Design the body shell of a racing quadcopter that leans 30 degrees forward in flight and lies in the sun. Datum: middle of its seat on the frame; x left, y rearward, z up.

- M3 screws from below at (±11.5, -24) and (±13.5, 27).
- It drops over boards 38 mm square, 24 mm high with plugs, and behind them over a capacitor and the battery's leads, x = -9.2 to 9.3, 7 mm high.
- Below the seat lie the frame and a battery that reaches back to y = 38.5, its top at z = -13.5.
- Its lid is a 1.5 mm teardrop plate, 88 x 45 mm, to lie flush. The lid's top crosses the datum's axis at z = 34.5 and falls 30 degrees rearward.
- Down that slope: an aerial jack with an 8 mm hexagon at 50.3 mm, which must not turn; two 2.8 mm tubes at 62.5 mm, 3.5 mm off centre, splayed 24.5 degrees.
- Pilot's camera: tilt axis at y = -31.6, z = 36; 17 mm lens, 20 to 50 degrees up.
- Its holder hangs by M2 screws at x = ±14.5, 17.5 mm up the slope, and takes the lid's M3 screws at x = ±8.8, 22.3 mm up.
- USB plug, 10.6 x 8.5 mm, enters from the right at y = 0, z = 11.8.
- Radio receiver, 21.5 x 12 x 3 mm, taped inside the left flank at x = 24.2, y = -2.2, z = 16.7; its two aerial wires run up the tubes.
- 300 a year.

At 300 a year a mould would weigh on the price, so the pod is printed in ASA, which stands sunlight. It is printed upright, with supports only on the belly and inside.

The skin is a teardrop 57 mm across with 1.6 mm walls. Its axis leans 20 degrees, nose up, so it lies nearly along the air in fast flight. The floor opens 39 mm square, 0.5 mm clear of the boards on each side, with more room ahead and behind for leads. Four lugs, 5 mm high, hold heat-set inserts for the screws from below.

The lid lies in a recess with 0.3 mm play, on a ledge 1.8 mm thick that also carries the camera's holder. A boss in the tail has a hexagonal pocket of 8.2 mm, so the jack can't turn as its nut is tightened. Extra stock behind it holds the two tubes, with a funnel below each to lead its wire in. The lens looks out through a 17.6 mm slot, long enough for its tilt, and the USB window is 13 x 10 mm.

CAD program (FreeCAD, mm):

```python
"""Pod. Its origin is the middle of its seat on the frame."""

import math
import FreeCAD as App
import Part
from FreeCAD import Vector

SIDES = (-1, 1)
M2_FREE = 2.4
M3_FREE = 3.4
M2_SUNK_D = 4.48
INSERT_D = 4
INSERT_L = 4
PRINT_PLAY = 0.3
BOSS_D = 8
BOSS_H = 5
PRESS_NUT_H = 3
PACK_H = 33
PAD_T = 3
STRAP_T = 1
ARM_T = 6
LOWER_T = 3
UPPER_T = 1.5
POD_FRONT = (11.5, -24)
POD_REAR = (13.5, 27)
POD_HOLES = [(side * x, y) for x, y in (POD_FRONT, POD_REAR) for side in SIDES]
Z_PAD = STRAP_T + PACK_H
Z_LOWER = Z_PAD + PAD_T
Z_ARM = Z_LOWER + LOWER_T
Z_MOTOR = Z_ARM + ARM_T
Z_POD = Z_MOTOR + UPPER_T
POD_ROWS = [(-34, 0), (-32, 9.6), (-27, 17.3), (-19, 23.6), (-9, 27.4), (3, 28.5), (14, 28.1), (26, 26.3), (50, 18.9), (75, 9), (92, 2.2)]  # along the axis, radius
POD_TIP, POD_TAPER, POD_Y, POD_Z, POD_LEAN, POD_WALL = 93.5, 22, -12.5, 20.5, 20, 1.6
ROOM_END = 82
RIM_W = 0.8  # two beads, the least width of the rims round deck and hatch, but for 0.5 mm left ahead of the tubes' sockets
NOTCH_Y, NOTCH_R = 40, 9  # the belly is cut away for frame and battery
HATCH_W, HATCH_R = 39, 4  # the floor's opening for the boards
USB_WINDOW = (13, 10)  # under the right flank, for the 10.6 x 8.5 grip of a USB Micro-B plug
DECK_Z, DECK_LEAN, DECK_T = 34.5, 30, 1.5
DECK_R, DECK_V, DECK_FLAT = 22.4, -4.9, 3.5
DECK_ARCS = [(120, 23), (55, 15)]  # radius and sweep of the flank's arcs
LEDGE_W, LEDGE_T, LEDGE_FRONT, LEDGE_REAR = 1.1, 1.8, -19, 43
DECK_SCREW_X = 8.8
DECK_SCREW_V = -22.3
SHELF = DECK_T + LEDGE_T
SMA_V = 50.3
SMA_HOLE = 6.5
SMA_AF = 8
SMA_NUT_H = 1.7
SMA_SEAT = 5
SMA_HEX_H = 2
SMA_BOSS_D = 16
SMA_RECESS_D = 13
TUBE_D = 2.8
TUBE_WALL = 0.6
TUBE_X = 3.5
TUBE_V = 62.5
TUBE_SPLAY = 24.5
TUBE_SUNK = 3.5
FUNNEL_D, FUNNEL_L = 4.5, 3  # leads each whisker into its tube
CAMERA_Y = -31.6
CAMERA_Z = 36
CAMERA_TILT = 35
LENS_FACE = 15.4
EYE_W, EYE_ABOVE, EYE_BELOW = 17.6, 9.2, 12.3
CRADLE_BOSS_D = 6.6
EAR_X, EAR_V, EAR_D = 14.5, -17.5, 6  # the camera holder's own two screws, under the deck
ESC_T = 1.6
FC_T = 1.2
SPACER_H = 3
GROMMET_LIP = 1.7
RX_X = 24.2
Z_ESC = Z_POD + PRESS_NUT_H
Z_GROMMET = Z_ESC + ESC_T + SPACER_H
Z_FC = Z_GROMMET + GROMMET_LIP
DECK = App.Placement(Vector(0, 0, DECK_Z), App.Rotation(Vector(1, 0, 0), -DECK_LEAN))
SIGHT = App.Placement(Vector(0, CAMERA_Y, CAMERA_Z), App.Rotation(Vector(1, 0, 0), 90 - CAMERA_TILT))
TEARDROP = App.Placement(
    Vector(0, POD_Y, POD_Z),
    App.Rotation(Vector(1, 0, 0), -POD_LEAN) * App.Rotation(Vector(0, 1, 0), Vector(0, 0, -1), Vector(-1, 0, 0)),
)
DECK_HOLES = [(side * DECK_SCREW_X, DECK_SCREW_V) for side in SIDES]
EAR_HOLES = [(side * EAR_X, EAR_V) for side in SIDES]
TUBE_SEATS = [
    App.Placement(Vector(side * TUBE_X, TUBE_V, 0), App.Rotation(Vector(0, 1, 0), side * TUBE_SPLAY))
    * App.Placement(Vector(0, 0, -TUBE_SUNK), App.Rotation())
    for side in SIDES
]


def placed(shape, place):
    """The shape, moved from the origin's frame to that of place."""
    return shape.transformed(place.toMatrix())


def polar(angle):
    """The unit vector at that angle from x."""
    return Vector(math.cos(math.radians(angle)), math.sin(math.radians(angle)), 0)


def left_turn(start, heading, radius, sweep):
    """An arc that leaves start along heading and bends to the left."""
    first = heading - 90
    points = [start + (polar(first + turned) - polar(first)) * radius for turned in (0, sweep / 2, sweep)]
    return Part.Arc(*points).toShape()


def rounded_box(length, width, height, radius):
    """A box on the origin with its upright edges rounded."""
    box = Part.makeBox(length, width, height, Vector(-length / 2, -width / 2, 0))
    return box.makeFillet(radius, [e for e in box.Edges if e.BoundBox.ZLength > height / 2])


def slot(spacing, diameter, height):
    """A slot along x on the origin, spacing between the centres of its ends."""
    a, r = spacing / 2, diameter / 2
    wire = Part.Wire([
        Part.makeLine(Vector(-a, -r, 0), Vector(a, -r, 0)),
        Part.Arc(Vector(a, -r, 0), Vector(a + r, 0, 0), Vector(a, r, 0)).toShape(),
        Part.makeLine(Vector(a, r, 0), Vector(-a, r, 0)),
        Part.Arc(Vector(-a, r, 0), Vector(-a - r, 0, 0), Vector(-a, -r, 0)).toShape(),
    ])
    return Part.Face(wire).extrude(Vector(0, 0, height))


def deck_face(inset=0.0):
    """The deck's teardrop outline, drawn in by inset."""
    r = DECK_R - inset
    end = Vector(r, DECK_V + DECK_FLAT, 0)
    edges = [
        left_turn(Vector(0, DECK_V - r, 0), 0, r, 90),
        Part.makeLine(Vector(r, DECK_V, 0), end),
    ]
    heading = 90
    for radius, sweep in DECK_ARCS:
        edge = left_turn(end, heading, radius - inset, sweep)
        edges.append(edge)
        end = edge.valueAt(edge.LastParameter)
        heading += sweep
    rest = 180 - heading
    edges.append(left_turn(end, heading, end.x / math.sin(math.radians(rest)), rest))
    edges += [edge.mirror(Vector(0, 0, 0), Vector(1, 0, 0)) for edge in reversed(edges)]
    return Part.Face(Part.Wire(edges))


def flank(points):
    """A fair curve from the nose, square to the axis, back to the tail's taper."""
    steps = [(b - a).Length for a, b in zip(points, points[1:])]
    slopes = [Vector(0, 1, 0)] + [Vector(0, 0, 0)] * (len(points) - 2) + [polar(-POD_TAPER)]
    for _ in range(60):  # settles on the slopes that keep the curvature continuous
        for i in range(1, len(steps)):
            before, after = steps[i - 1], steps[i]
            chords = (points[i] - points[i - 1]) * (after / before) + (points[i + 1] - points[i]) * (before / after)
            slopes[i] = (chords * 3 - slopes[i - 1] * after - slopes[i + 1] * before) * (0.5 / (before + after))
    leaving = [p + s * (h / 3) for p, s, h in zip(points, slopes, steps)]
    arriving = [p - s * (h / 3) for p, s, h in zip(points[1:], slopes[1:], steps)]
    inner = [
        arriving[i - 1] + (arriving[i - 1] - leaving[i - 1]) * (steps[i] / steps[i - 1])
        for i in range(1, len(steps))
    ]
    poles = [points[0], leaving[0]] + inner + [arriving[-1], points[-1]]
    knots = [sum(steps[:i], 0.0) for i in range(len(points))]
    mults = [4] + [1] * (len(points) - 2) + [4]
    curve = Part.BSplineCurve()
    curve.buildFromPolesMultsKnots(poles, mults, knots, False, 3)
    return curve.toShape()


def teardrop(wall=0.0):
    """The pod's skin, or the room inside a wall of that thickness."""
    curve = flank([Vector(x, r, 0) for x, r in POD_ROWS])
    if wall:
        inside = []
        for k in range(21):
            at = curve.Curve.parameterAtDistance(curve.Length * k / 20, curve.FirstParameter)
            along = curve.tangentAt(at)
            inside.append(curve.valueAt(at) + Vector(along.y, -along.x, 0) * wall)
        curve = flank([point for point in inside if point.x < ROOM_END])
    nose = curve.valueAt(curve.FirstParameter)
    tail = curve.valueAt(curve.LastParameter)
    if wall:
        tip = Vector(tail.x, 0, 0)
        end = Part.makeLine(tail, tip)
    else:
        tip = Vector(POD_TIP, 0, 0)
        chord = tip - tail
        halfway = polar(-POD_TAPER) + chord * (1 / chord.Length)
        middle = tail + halfway * (chord.Length ** 2 / (2 * halfway.dot(chord)))
        end = Part.Arc(tail, middle, tip).toShape()
    profile = Part.Face(Part.Wire([curve, end, Part.makeLine(tip, nose)]))
    return placed(profile.revolve(Vector(0, 0, 0), Vector(1, 0, 0), 360), TEARDROP)


# the opening inside the ledge, drawn in by ease and let out again to round its outside corners
ease = 1
opening = deck_face(LEDGE_W + ease).common(
    Part.makePlane(60, LEDGE_REAR - LEDGE_FRONT - 2 * ease, Vector(-30, LEDGE_FRONT + ease, 0))
)
for x, y in EAR_HOLES:
    ear = Part.makeCircle(EAR_D / 2 + PRINT_PLAY + ease, Vector(x, y, 0))
    opening = opening.cut(Part.Face(Part.Wire([ear])))
opening = opening.removeSplitter().Faces[0].makeOffset2D(ease)

above = Part.makeBox(300, 300, 150, Vector(-150, -150, 0))

room = teardrop(POD_WALL)
room = room.cut(placed(above.translated(Vector(0, 0, -SHELF)), DECK))
room = room.cut(Part.makeBox(100, 300, 300, Vector(RX_X, -150, -150)))  # the receiver's flat
room = room.cut(Part.makeBox(80, 80, DECK_Z, Vector(-40, POD_REAR[1] - 80, POD_WALL - DECK_Z)))  # floor
for side in SIDES:  # a lug from each screw to the wall
    rear = slot(HATCH_W, BOSS_D, BOSS_H)
    room = room.cut(rear.translated(Vector(side * (POD_REAR[0] + HATCH_W / 2), POD_REAR[1], 0)))
    front = rounded_box(HATCH_W, HATCH_W, BOSS_H, BOSS_D / 2)
    room = room.cut(front.translated(Vector(
        side * (POD_FRONT[0] - BOSS_D / 2 + HATCH_W / 2), POD_FRONT[1] + BOSS_D / 2 - HATCH_W / 2, 0)))
stock = Part.makeBox(4 * TUBE_D, 2 * TUBE_D, BOSS_H + 0.5, Vector(-2 * TUBE_D, TUBE_V - TUBE_D, -BOSS_H - 0.5))
room = room.cut(placed(stock, DECK))  # stock round the aerial sockets
boss = Part.makeCylinder(SMA_BOSS_D / 2, SMA_SEAT + SMA_HEX_H, Vector(0, SMA_V, -SMA_SEAT - SMA_HEX_H))
room = room.cut(placed(boss, DECK))
room = room.removeSplitter()

pod = teardrop().cut(placed(above, DECK))
shelf = deck_face(-PRINT_PLAY - RIM_W).extrude(Vector(0, 0, -SHELF))
pod = pod.fuse(placed(shelf, DECK)).removeSplitter()
notch = Part.makeBox(80, 120, 40, Vector(-40, NOTCH_Y - 120, -40))
notch = notch.makeFillet(
    NOTCH_R, [e for e in notch.Edges if e.CenterOfMass.y > NOTCH_Y - 1 and e.CenterOfMass.z > -1]
)
pod = pod.cut(notch)
pod = pod.fuse(rounded_box(HATCH_W + 2 * RIM_W, HATCH_W + 2 * RIM_W, POD_WALL, HATCH_R + RIM_W)).removeSplitter()
pod = pod.cut(room)
pod = pod.cut(placed(deck_face(-PRINT_PLAY).extrude(Vector(0, 0, -DECK_T)), DECK))  # the deck lies flush
pod = pod.cut(placed(opening.extrude(Vector(0, 0, -SHELF - 0.2)), DECK))
tongue = rounded_box(2 * DECK_SCREW_X - CRADLE_BOSS_D, 9, SHELF + 0.2, 2)
pod = pod.cut(placed(tongue.translated(Vector(0, DECK_SCREW_V + 2, -SHELF - 0.2)), DECK))

pod = pod.cut(rounded_box(HATCH_W, HATCH_W, POD_WALL + 0.2, HATCH_R))
for x, y in (POD_FRONT, POD_REAR):  # the pod drops over the leads and the capacitor
    gap = rounded_box(2 * x - BOSS_D, abs(y) + BOSS_D, POD_WALL + 0.2, 2)
    pod = pod.cut(gap.translated(Vector(0, y / 2, 0)))

eye = slot(EYE_ABOVE + EYE_BELOW - EYE_W, EYE_W, LENS_FACE + 5)  # room for the lens to tilt
eye = eye.rotated(Vector(0, 0, 0), Vector(0, 0, 1), 90)
pod = pod.cut(placed(eye.translated(Vector(0, (EYE_ABOVE - EYE_BELOW) / 2, -2)), SIGHT))

usb = App.Placement(
    Vector(-HATCH_W / 2 - 15, 0, Z_FC + FC_T + 1.3 - Z_POD),
    App.Rotation(Vector(1, 1, 1), 120),
)
pod = pod.cut(placed(rounded_box(USB_WINDOW[0], USB_WINDOW[1], 15, 2.5), usb))

for x, y in POD_HOLES:
    pod = pod.cut(Part.makeCylinder(INSERT_D / 2, INSERT_L, Vector(x, y, 0)))
    pod = pod.cut(Part.makeCylinder(M3_FREE / 2, BOSS_H, Vector(x, y, 0)))

hex_r = (SMA_AF + 0.2) / 2 / math.cos(math.radians(30))
corners = [Vector(0, SMA_V, -SMA_SEAT) + polar(60 * k) * hex_r for k in range(6)]
nut = Part.Face(Part.makePolygon(corners + corners[:1])).extrude(Vector(0, 0, -SMA_HEX_H))
pod = pod.cut(placed(nut, DECK))

drills = []
for x, y in DECK_HOLES:
    drills.append(Part.makeCylinder(M3_FREE / 2, LEDGE_T + 0.2, Vector(x, y, -DECK_T - LEDGE_T - 0.2)))
for x, y in EAR_HOLES:
    drills.append(Part.makeCylinder(M2_FREE / 2, LEDGE_T + 0.2, Vector(x, y, -DECK_T - LEDGE_T - 0.2)))
    drills.append(Part.makeCone(M2_SUNK_D / 2, 0, M2_SUNK_D / 2, Vector(x, y, -DECK_T), Vector(0, 0, -1)))
drills.append(Part.makeCylinder(SMA_RECESS_D / 2, SMA_NUT_H, Vector(0, SMA_V, -DECK_T - SMA_NUT_H)))  # room for the nut and its socket spanner
drills.append(Part.makeCylinder((SMA_HOLE + PRINT_PLAY) / 2, SMA_SEAT, Vector(0, SMA_V, -DECK_T - SMA_SEAT)))
for drill in drills:
    pod = pod.cut(placed(drill, DECK))

for seat in TUBE_SEATS:
    socket = Part.makeCylinder((TUBE_D + PRINT_PLAY) / 2, 3 * TUBE_SUNK)
    funnel = Part.makeCone(FUNNEL_D / 2, TUBE_D / 2 - TUBE_WALL, FUNNEL_L, Vector(0, 0, -FUNNEL_L))
    pod = pod.cut(placed(socket, DECK * seat))
    pod = pod.cut(placed(funnel, DECK * seat))

result = pod.removeSplitter()
Part.show(result)
```
